- Parts an open niche, where a lidar stands, from the electronics in the cabinet above and in front of it.
- Datum: the cabinet floor's top, the right wall's inner face, and the rear wall's inner face.
- A door frame stands on the left side, 232 from the right wall. Its edges toward the electronics lie 210 forward and 219 up; the cabinet's right and rear walls are cut away up to the same lines. The frame's rear end stops 2 short of the rear wall.
- Lidar: centred 169 left and 78 forward, 72 square, 72 high. Its plug ends 128 forward; its two leads, 5 and 4 thick, cross 22 above the floor, in a 20 mm grommet with a 15 mm bore.
- The frame carries the lower pin of a 7 kg door.
- Dust and spray reach the niche, not the electronics.
- 200 robots a year, one in each.

The niche needs a front and a ceiling. Both come from one strip of 2 mm DC01, laser-cut and bent once, 232 wide, 219 high and 210 deep. The bend puts unbroken metal along the inner corner, where two plates would need a tight weld to keep dust out.

The strip fills the width between the cabinet's wall and the door frame and is welded to both, to the floor and to the rear wall. It thereby stiffens the frame, which carries the door's pin; 7 kg is a small load for an angle of this depth.

Its outer faces follow the frame's edges, so the sheet's thickness lies on the lidar's side. That leaves 80 mm between the plug's end and the wall for the leads to bend. The one hole is 20 mm, 22 above the floor, in line with the plug. The bent piece is small enough to have its edges broken by tumbling.

The ceiling runs right up to the rear wall's inner face. If it ended level with the frame, at 208 deep, a slot 2 mm wide and 232 long would let dust and spray into the electronics. It is welded to the rear wall's lower edge without a break, and the weld runs on over the 2 mm gap at the frame's end. The welds to the right wall, the frame and the floor are unbroken too; the one to the right wall fills a gap of up to 1.7 mm at the bend, which is rounded to 4 mm outside while the wall's cut-out has a square corner. The two leads fill only 32 of the 177 mm² of the grommet's bore, so it is packed round them with sealing putty.

The part in build123d (millimetres):

```python
"""Niche wall, drawn in the robot's coordinates: x to the right, y forward, z up from the ground.

The brief's datum lies at x = -116 (right wall), y = -370 (rear wall) and z = 833 (cabinet floor's top).
"""

from build123d import *

X, Y, Z = Vector(1, 0, 0), Vector(0, 1, 0), Vector(0, 0, 1)
CUT = Mode.SUBTRACT
HALF_W = 365
HALF_L = 372
WAIST = 830
SKIN = 2
CABINET_X = -114
CABINET_FLOOR_T = 3
BAR_T = 15
NICHE_Y = -160
NICHE_Z = 1052
LIDAR_CENTRE = (-285, -292)
LIDAR_PLUG_Z = 855


def at(x, y, z, out=Z, across=None):
    """A place on a face; out is the face's outward normal."""
    return Plane((x, y, z), x_dir=across or (Y if abs(out.X) > 0.9 else X), z_dir=out).location


def plate(plane, corners, thickness, mode=Mode.ADD):
    """An outline of corners (u, v) or (u, v, radius), extruded along the plane's normal."""
    with BuildSketch(plane) as outline:
        Polygon(*[c[:2] for c in corners], align=None)
        for u, v, r in [c for c in corners if len(c) == 3]:
            fillet(outline.vertices().sort_by_distance((u, v, 0))[0], r)
    extrude(outline.sketch, thickness, dir=plane.z_dir, mode=mode)


def holes(places, d, depth):
    with Locations(*places):
        Cylinder(d / 2, depth, align=(Align.CENTER, Align.CENTER, Align.MAX), mode=CUT)


def wall_section(path, t, r):
    """The outline of a wall that lies left of a path of corners, with inside radius r."""
    points = [Vector(*p) for p in path]
    ways = [(b - a).normalized() for a, b in zip(points, points[1:])]
    left = [Z.cross(way) for way in ways]
    other = [p + (a + b) * t / (1 + a.dot(b)) for p, a, b in zip(points, [left[0], *left], [*left, left[-1]])]
    inward = [a.cross(b).Z > 0 for a, b in zip(ways, ways[1:])]
    near = [path[0], *[(p.X, p.Y, r + t * turn) for p, turn in zip(points[1:], inward)], path[-1]]
    far = [(other[0].X, other[0].Y), *[(p.X, p.Y, r + t * (not turn)) for p, turn in zip(other[1:], inward)], (other[-1].X, other[-1].Y)]
    return near + far[::-1]


def bent(plane, path, t, length, r=None):
    """Sheet of thickness t, bent along a path and extruded."""
    plate(plane, wall_section(path, t, r or t), length)


def across_x(x):
    """Sketch plane with y and z, looking along +x."""
    return Plane.YZ.offset(x)


LIDAR = at(*LIDAR_CENTRE, WAIST + CABINET_FLOOR_T)
LIDAR_HOLE = at(LIDAR.position.X, NICHE_Y, LIDAR_PLUG_Z, Y)

left = SKIN + BAR_T - HALF_W
with BuildPart() as wall:
    # The ceiling reaches the rear wall; all seams are welded without a break, against dust
    bent(across_x(left), [(NICHE_Y, WAIST + CABINET_FLOOR_T), (NICHE_Y, NICHE_Z), (SKIN - HALF_L, NICHE_Z)], SKIN, CABINET_X - SKIN - left)
    holes([LIDAR_HOLE], 20, SKIN)

result = wall.part
```
